- Closes the right side of one pole of a rail-mounted fuse disconnector: 500 V, indoor cabinet, no finger access.
- Positions are (depth from back, height from foot); x runs right from the pole's middle, and the next pole begins at x = 13.5.
- Left half: meets it at x = 3 and holds both terminal screws whole. Its Ø4.1 spigots reach x = 8 at (6, 87.5), (28, 88), (10, 52.5), (10.5, 7.5), (45, 16.5) and (67.5, 75). Ø2 rivets, 20 long under their heads, run through them.
- Carrier hub: Ø8.8 at (43.5, 32.5).
- Lock bolt: when locked it pushes forward with 140 N at depth 57, heights 59.5 to 62, x from 8.5 to 10.6. Unlocked, its top is at 59.
- Contact clips and their springs reach x = 10.6.
- Rail: 35 mm, between heights 40 and 75, lip fronts at depth 5.5.
- 150,000 a year, never reopened.

The left half keeps the screw eyes, so nothing in this one crosses the direction of pull. It is injection moulded in flame-retardant PA6 with a plain two-part mould and no slides, which suits 150,000 a year.

The inner face lies at x = 11, which leaves 0.4 mm beside the clip springs and a 2.5 mm wall to the next pole. Spigot seats of Ø4.3, 8.2 mm from the middle, line the halves up with 0.1 mm of play all round. The rivet heads lie 3.2 mm below the outer face, away from the neighbouring pole.

The lock's load goes into a solid ledge, 3.3 mm deep and 4.5 mm high, that stands about 2.5 mm in from the wall. Its underside at height 59.5 clears the lowered bolt by 0.5 mm. The hub turns in a Ø9.1 hole, so the carrier is borne on both sides.

The model, in FreeCAD:

```python
"""Cover."""

import math
import FreeCAD as App
import Part
from FreeCAD import Vector

SIDE = Vector(-1, 0, 0)  # side profiles are seen against this way, with their depth along -y
DRAFT, PLAY, WALL, RIB = 0.55, 0.2, 2, 1.5
PITCH = 27
HEIGHT = 106
HALF, INNER = PITCH / 2, 11
SEAM, CAP_SEAM, SEAM_STEP = 3, 9.5, (20.5, 85)
FRONT, SHOULDER, CAP_FRONT, NOSE = 49.5, 30.5, 38.5, 72.7
CHIN, LINTEL, LEDGE, SHELF = 35, 71.4, 77, 79.6
CAP_LOW, CAP_HIGH, CAP_R = 90, 104.5, 1.4
STRIKER_HALF, STRIKER_END = 3, 46
KERB_START, KERB_W, KERB_TOP = 35.5, 2.5, 81
GUIDE_START, GUIDE_END, GUIDE_H, GUIDE_FLOOR = 36.5, 50, 1.5, 4.5
SIDE_RECESSES, RECESS_FLOOR = [(6.6, 93.3, 29.3, 99), (16.6, 4.6, 41.7, 10.9)], 8.6
VENTS, VENT_FIRST, VENT_PITCH, VENT_W, VENT_DEPTH, VENT_LOW, VENT_END = 3, 53.6, 3.5, 1.8, 1.1, 73, 6
ARCH_R, CLICK_R, CLICK_ANGLE, CLICK_PAST = 41.4, 27, -13, 4.5
RIVETS = [(6, 87.5), (28, 88), (10, 52.5), (10.5, 7.5), (45, 16.5), (67.5, 75)]
RIVET_D = 2
RIVET_GRIP = 20
BOSS_R = 3
SPIGOT_D, SPIGOT_END, LAP_T, LAP_END = 4.1, 8, 1.2, 10.5  # they lengthen the creepage through the seam
SOCKETS = [(6, 80), (10.5, 15), (54, 40)]
SOCKET_D, SOCKET_DEPTH, SOCKET_HOLE, SOCKET_WALL = 7.5, 1.8, (5.2, 4.2), 4
SEAL, SEAL_D = (67.5, 63), 2
RAIL_FLOOR, RAIL_SLOT, RAIL_LOW, RAIL_W, HOOK_REACH = 5.5, 1.2, 39.9, 35.2, 2.8
RAIL_HIGH, LIP_BACK = RAIL_LOW + RAIL_W, RAIL_FLOOR - RAIL_SLOT
LATCH_BACK = 1.5
PAWL_CREST = 22.5
RIDGE_X, RIDGE_W, PARK = 10, 0.8, 2.9  # pulled further than PARK, the latch stays open
COIL_SEAT = 15.5
COIL_L = 14
HUB, HUB_D, LEAN, SWING = (43.5, 32.5), 9, 12, 55
SPINE_FRONT = -0.5
LOCK_HOOK = 8.4
STUD = (57, 59.5, 60.3, 64)
TERMINALS = [(CAP_FRONT, 97), (FRONT, 8)]
SCREW_L = 13
HEAD_H = 3
HEAD_SUNK = 4
TAIL_FRONT = HEAD_SUNK + HEAD_H + SCREW_L
CLIP_T = 1.2
STRAP_W = 15
CAGE_T = 2
CAGE_W = 10.6
CAGE_H = 9
CAGE_OPEN = 7.2
APRON = 6
THROAT = 7.2  # the throat passes 25 mm2 and stops the finger
POCKET, POCKET_L, HEAD_ROOM = CAGE_H / 2 + 0.3, TAIL_FRONT + CLIP_T + CAGE_OPEN + APRON + PLAY, HEAD_SUNK + HEAD_H
UPPER_JAW = (64, 71.5)
LOWER_JAW = (20, 27.5)
UPPER_BACK = 24
LOWER_BACK = 15.7
UPPER_TAIL, LOWER_TAIL = (face - TAIL_FRONT - CLIP_T / 2 for face, _ in TERMINALS)
UPPER_END, LOWER_END = TERMINALS[0][1] + CAGE_H / 2, TERMINALS[1][1] - CAGE_H / 2
UPPER_NECK, LOWER_NECK = TERMINALS[0][1] - POCKET, TERMINALS[1][1] + POCKET
LOWER_RUN = 16.2
SPRING_T = 0.6
SPRING_W = 6.5


def rect(a0, b0, a1, b1, *radius):
    return [(a0, b0, *radius), (a1, b0, *radius), (a1, b1, *radius), (a0, b1, *radius)]


def patch(centre, w, h):
    return rect(centre[0] - w / 2, centre[1] - h / 2, centre[0] + w / 2, centre[1] + h / 2)


def disc(centre, d):
    """A round profile: a single point with its radius."""
    return [(*centre, d / 2)]


def strip(root, tip):
    """A strip as thick as a rib, with a round end about its tip."""
    a, b = Vector(*root, 0), Vector(*tip, 0)
    way = (b - a).normalize() * (RIB / 2)
    side = Vector(-way.y, way.x, 0)
    a0, b0, b1, a1 = a - side, b + way - side, b + way + side, a + side
    return [(a0.x, a0.y), (b0.x, b0.y, RIB / 2), (b1.x, b1.y, RIB / 2), (a1.x, a1.y)]


def corners(profile, x, inset):
    """The corners of a profile at x, moved inward: where each begins, its centre, its turn and where it ends."""
    points = [(Vector(x, -p[0], p[1]), p[2] if len(p) == 3 else 0) for p in profile]
    if sum(a.cross(b).x for (a, _), (b, _) in zip(points, points[1:] + points[:1])) > 0:
        points.reverse()
    ways = [(b - a).normalize() for (a, _), (b, _) in zip(points, points[1:] + points[:1])]
    row = []
    for (p, r), a, b in zip(points, ways[-1:] + ways[:-1], ways):
        in_a, in_b = SIDE.cross(a), SIDE.cross(b)
        mitre = (in_a + in_b) * (1 / (1 + a.dot(b)))
        if not r:
            q = p + mitre * inset
            row.append((q, q, 0, q))
            continue
        turn = math.degrees(math.atan2(SIDE.dot(a.cross(b)), a.dot(b)))
        bend = math.copysign(r, turn)
        centre = p + mitre * bend
        begin, end = centre + in_a * (inset - bend), centre + in_b * (inset - bend)
        if row and row[-1][2] and (row[-1][1] - centre).Length < 1e-6:
            # Two roundings about one centre are one arc
            begin, _, before, _ = row.pop()
            turn += before
        row.append((begin, centre, turn, end))
    return row


def rim(row):
    """The flat face inside a row of corners."""
    edges = []
    for (begin, centre, turn, end), after in zip(row, row[1:] + row[:1]):
        if turn:
            middle = centre + App.Rotation(SIDE, turn / 2).multVec(begin - centre)
            edges.append(Part.Arc(begin, middle, end).toShape())
        edges.append(Part.makeLine(end, after[0]))
    return Part.Face(Part.Wire(edges))


def across(profile, x0, x1, true_at=None):
    """A side profile extruded from x0 to x1; with true_at it has its size there and is drafted, narrowing toward its end."""
    slope = math.copysign(math.tan(math.radians(DRAFT)), x1 - x0)
    inset0, inset1 = (0 if true_at is None else slope * (x - true_at) for x in (x0, x1))
    if len(profile) == 1:
        d, z, r = profile[0]
        base, way = Vector(x0, -d, z), Vector(x1 - x0, 0, 0)
        if true_at is None:
            return Part.makeCylinder(r, way.Length, base, way)
        return Part.makeCone(r - inset0, r - inset1, way.Length, base, way)
    row0, row1 = corners(profile, x0, inset0), corners(profile, x1, inset1)
    faces = [rim(row0), rim(row1)]
    for c0, c1, after0, after1 in zip(row0, row1, row0[1:] + row0[:1], row1[1:] + row1[:1]):
        begin, centre, turn, end = c0
        if turn:
            faces.append(Part.makeLine(begin, c1[0]).revolve(centre, SIDE * turn, abs(turn)))
        faces.append(Part.Face(Part.makePolygon([end, after0[0], after1[0], c1[3], end])))
    return Part.makeSolid(Part.makeShell(faces))


def on_stop(depth, gap=0.0):
    """A point under the open carrier's spine."""
    a = math.radians(LEAN + SWING)
    return depth, HUB[1] + ((depth - HUB[0]) * math.cos(a) - SPINE_FRONT - gap) / math.sin(a)


def behind_hub(r, angle, *radius):
    """A point of the side profile, so many degrees above the hub's level."""
    return (HUB[0] - r * math.cos(math.radians(angle)), HUB[1] + r * math.sin(math.radians(angle)), *radius)


def rivet_hole(at):
    return across(disc(at, RIVET_D + 0.15), -HALF, INNER, RIVET_GRIP / 2)


def base_share():
    """All that lies on the base's side of the seam, which steps round both screw holes and laps round both cages."""
    far, (d, z), cap, front, collar, boss = 150, SEAM_STEP, CAP_FRONT - HEAD_ROOM, FRONT - WALL - 1, FRONT - HEAD_SUNK - PLAY, FRONT - 1.2
    roof, floor, under = TERMINALS[0][1] + POCKET + LAP_T, TERMINALS[1][1] - POCKET - LAP_T, LOWER_NECK - 0.4
    steps = [
        across([(cap, z), (far, z), (far, far), (d, far), (d, UPPER_END - 1), (cap, UPPER_END - 1)], SEAM, CAP_SEAM, SEAM),
        across([(collar, -far), (far, -far), (far, CHIN - 2), (front, CHIN - 2), (front, 20), (boss, 20), (boss, under), (collar, under)], SEAM, INNER, SEAM)]
    # Tongues behind and before each wire mouth
    tongues = [across(lap, SEAM, LAP_END, SEAM) for lap in (
        [(-far, 91), (4.2, 91), (4.2, UPPER_END), (9.5, UPPER_END), (9.5, roof), (-far, roof)], rect(UPPER_TAIL + PLAY, UPPER_END, SHOULDER - 1, roof),
        [(13.7, floor), (20.5, floor), (20.5, LOWER_END), (15.2, LOWER_END), (15.2, 8), (13.7, 8)], rect(LOWER_TAIL + PLAY, floor, front, LOWER_END))]
    share = across(rect(-far, -far, 2 * far, 2 * far), -far, SEAM).fuse(steps + tongues)
    return share.cut(across(rect(-2 * far, COIL_SEAT - 0.5, LATCH_BACK, COIL_SEAT + COIL_L + 0.5), SEAM, -2, SEAM))  # way in for the latch spring


def housing_rooms():
    """What is hollow in a housing half, from the seam."""
    def room(profile, half=INNER):
        return across(profile, -HALF, half, SEAM)

    def rib(profile, top=-HALF - 1):
        return across(profile, HALF, top, SEAM)

    (_, upper), (_, lower) = TERMINALS
    floor, ceiling, roof = upper - POCKET - RIB, lower + POCKET + RIB, behind_hub(ARCH_R, 72)[1]
    behind, screen = CLIP_T / 2 + SPRING_T + PLAY, LOWER_BACK - CLIP_T / 2 - PLAY
    # A ramp pushes a proud link down; the arch round the hub then holds it there while the jaws grip
    arch = [(69, LINTEL), (48.6, 75.6, 6), behind_hub(ARCH_R, 86), behind_hub(ARCH_R / math.cos(math.radians(7)), 79, ARCH_R - 2), behind_hub(ARCH_R, 72)]
    # Main room, with the sill that stops the carrier
    rooms = room([(7.3, 18.7), (screen, 18.7), (screen, ceiling), (FRONT - WALL, ceiling), on_stop(FRONT - WALL, 0.3), on_stop(54.5, 0.3), (58.5, 37.5),
                  on_stop(58.5), on_stop(60.4), (62.2, 37.6), (62.7, 34), (76, 34), (76, LINTEL), *arch,
                  (29, roof), (29, floor), (2.3, floor), (2.3, LEDGE), (7.3, LEDGE, 1)])
    rooms = rooms.fuse([
        room(disc(HUB, HUB_D + 0.6)),
        room(rect(7.3, RIVETS[3][1] + BOSS_R, screen - LAP_T, 17.4))])  # the lower socket opens into a cell of its own
    # Rivet bosses, each tied to its walls, and pads behind the connector sockets
    ribs = []
    for (d, z), (to_d, to_z) in zip(RIVETS[:3] + RIVETS[4:], [(-6, 6), (6, 6), (-6, 0), (6, -6)]):
        ribs.append(rib(rect(d - BOSS_R + min(to_d, 0), z - BOSS_R + min(to_z, 0), d + BOSS_R + max(to_d, 0), z + BOSS_R + max(to_z, 0), 2.5)))
    ribs += [rib(patch(at, 9.6, 9.6), HALF - SOCKET_WALL) for at in SOCKETS]
    # Seats of both clips and their springs
    back, low, front = UPPER_BACK - behind, UPPER_JAW[0] - PLAY, UPPER_BACK + 1.5
    ribs.append(rib([(back - RIB, low - RIB, 1), (front, low - RIB), (front, low), (back, low), (back, roof), (29, roof), (30, roof + RIB), (back - RIB, roof + RIB, 1)]))
    back, low = LOWER_BACK - behind, LOWER_JAW[1] - SPRING_W - PLAY
    shut, wide = (behind_hub(CLICK_R, CLICK_ANGLE + a) for a in (CLICK_PAST, SWING - CLICK_PAST))
    ribs += [rib([(back - RIB, 18), (screen, 18), (screen, low), (back, low), (back, shut[1] + RIB), (back - RIB, shut[1] + RIB)]),
             rib(rect(21, ceiling - 1, 23, LOWER_JAW[0] - PLAY))]
    rooms = rooms.cut(ribs)
    rooms = rooms.fuse([room(slot, STRAP_W / 2 + PLAY) for slot in (patch((22, LOWER_RUN), 6, CLIP_T + 2 * PLAY), patch((UPPER_BACK, roof + 1), CLIP_T + 2 * PLAY, 4))])
    # Ribs that the carrier's finger clicks over, shut and wide open
    rooms = rooms.cut([rib(strip(root, tip)) for root, tip in (((back - 1, shut[1]), shut), (RIVETS[2], wide))])
    # Cage pockets, slots for the clips' straps and funnelled wire mouths
    more = []
    for (face, z), edge, way in zip(TERMINALS, (HEIGHT, 0), (1, -1)):
        tail, w = face - TAIL_FRONT - CLIP_T, THROAT / 2
        more.append(room(rect(face - POCKET_L, z - POCKET, face - WALL, z + POCKET), CAGE_W / 2 + CAGE_T + PLAY))
        more.append(room(rect(face - HEAD_ROOM, z - POCKET, face - WALL, z + POCKET), CAP_SEAM if way > 0 else INNER))
        more.append(room(patch((tail + CLIP_T / 2, z - way * (POCKET + 1)), CLIP_T + 0.3, 2.6), STRAP_W / 2 + PLAY))
        a, b, inside, throat, out = tail + 0.1 - THROAT, tail + 0.1, z + way * 4, z + way * (POCKET + 2.6), edge + way
        funnel = [(a, inside), (b, inside), (b, throat), (b + 2.4, out), (a - 4.5, out), (a, throat)]
        cheeks = [(-w, inside), (w, inside), (w, throat), (6.2, out), (-6.2, out), (-w, throat), (-w, inside)]
        cheeks = Part.Face(Part.makePolygon([Vector(x, 0, h) for x, h in cheeks])).extrude(Vector(0, -FRONT, 0))
        more.append(room(funnel).common(cheeks))
    # Core-outs that keep the walls even
    more.append(room(rect(7.3, 2, 12.5, 4.5)))
    more.append(room([(2.4, UPPER_NECK), (5.1, UPPER_NECK), (5.1, 100.2), (29, 100.2), (29, upper + POCKET), (CAP_FRONT - POCKET_L, upper + POCKET)]))
    more.append(room([(28, 73.6), (34.8, 74.6), (34.8, 78), (31, 79), (28, 84)], 9))
    more.append(room([(53, 76), (63.5, 74), (63.5, 77.4), (53, 77.4)], 8.5))
    # Latch channel
    back, front = LATCH_BACK - PLAY, LIP_BACK + PLAY
    more.append(room([(back, 5.5), (-1, 5.5), (-1, -1), (front, -1), (front, 41), (-1, 41), (-1, 35), (back, 35)]))
    rooms = rooms.fuse(more)
    rooms = rooms.cut(rib(rect(0, PAWL_CREST - PARK, 6, PAWL_CREST - PARK + RIDGE_W), RIDGE_X))
    rooms = rooms.fuse([rivet_hole(at) for at in RIVETS])
    rooms = rooms.cut(rib(rect(*STUD), LOCK_HOOK + 0.1))  # ledge for the lock
    return rooms.fuse([room(disc(at, SPIGOT_D + PLAY), SPIGOT_END + PLAY) for at in RIVETS])  # seats of the base's spigots


def housing_recesses():
    """What is sunk into a housing half from its outer side."""
    def sunk(profile, floor):
        return across(profile, HALF + 1, floor, SEAM)

    recesses = [sunk(rect(*ends, 0.6), RECESS_FLOOR) for ends in SIDE_RECESSES]
    recesses.append(sunk([(GUIDE_START, LEDGE), (GUIDE_END, LEDGE), (GUIDE_END + GUIDE_H, LEDGE + GUIDE_H), (GUIDE_START, LEDGE + GUIDE_H)], GUIDE_FLOOR))  # accessory guide
    for k in range(VENTS):
        d = VENT_FIRST + k * VENT_PITCH
        recesses += [sunk(rect(d, z, d + VENT_W, SHELF + 1), x) for z, x in ((VENT_LOW, HALF - VENT_DEPTH), (LEDGE - VENT_DEPTH, INNER - VENT_DEPTH), (SHELF - VENT_DEPTH, VENT_END))]
    recesses += [across(disc(at, 3.8), HALF + 1, RIVET_GRIP / 2, HALF) for at in RIVETS]
    for at in SOCKETS:
        recesses.append(across(disc(at, SOCKET_D), HALF + 1, HALF - SOCKET_DEPTH))
        recesses.append(across(patch(at, *SOCKET_HOLE), HALF, HALF - SOCKET_WALL))
    recesses += [across(disc(at, d), HALF + 1, INNER) for at, d in ((HUB, HUB_D + 0.1), (SEAL, SEAL_D))]
    return recesses[0].fuse(recesses[1:])


def housing_half():
    def body(profile, half):
        return across(profile, -INNER, half, SEAM)

    hook = RAIL_HIGH - HOOK_REACH
    outline = [(7, 0, 6), (FRONT, 0, 1), (FRONT, CHIN - 0.2, 1.5), (65.2, CHIN + 1, 1), (64.6, 60, 2.5), (70, 61.7, 1), (70, 69), (NOSE, 71.8), (NOSE, 75.2),
               (71.2, 78, 3), (66.4, 80), (63.8, LEDGE), (SHOULDER, LEDGE, 5), (SHOULDER, HEIGHT, 0.8), (3.6, HEIGHT, 1), (0, 88), (0, hook, 0.8),
               (LIP_BACK - 1, hook), (LIP_BACK, hook + 1), (LIP_BACK, RAIL_HIGH), (RAIL_FLOOR, RAIL_HIGH), (RAIL_FLOOR, RAIL_LOW), (3, RAIL_LOW),
               (0, 36.5, 2), (0, 3.5, 4)]
    kerb = [(KERB_START, SHELF - 0.6), (STRIKER_END - 0.3, SHELF - 0.6), (STRIKER_END - 0.3, KERB_TOP, 0.5), (KERB_START + 1, KERB_TOP, 0.5)]
    cap = body(rect(SHOULDER - 3, CAP_LOW, CAP_FRONT, CAP_HIGH), INNER)
    half = body(outline, HALF)
    outer = max(half.Faces, key=lambda f: f.CenterOfMass.x)
    half = half.makeChamfer(0.25, outer.Edges)
    half = half.fuse([
        body(disc(RIVETS[1], 7.6), HALF),
        body([(28, 76), (64, 76), (66.5, SHELF), (SHOULDER + WALL, SHELF, 3), (SHOULDER + WALL, 92), (28, 92)], INNER),
        cap.makeFillet(CAP_R, cap.Edges),
        across(kerb, STRIKER_HALF, STRIKER_HALF + KERB_W)])
    return half.cut([housing_rooms(), housing_recesses()])


result = housing_half().cut(base_share()).removeSplitter()
Part.show(result)
```
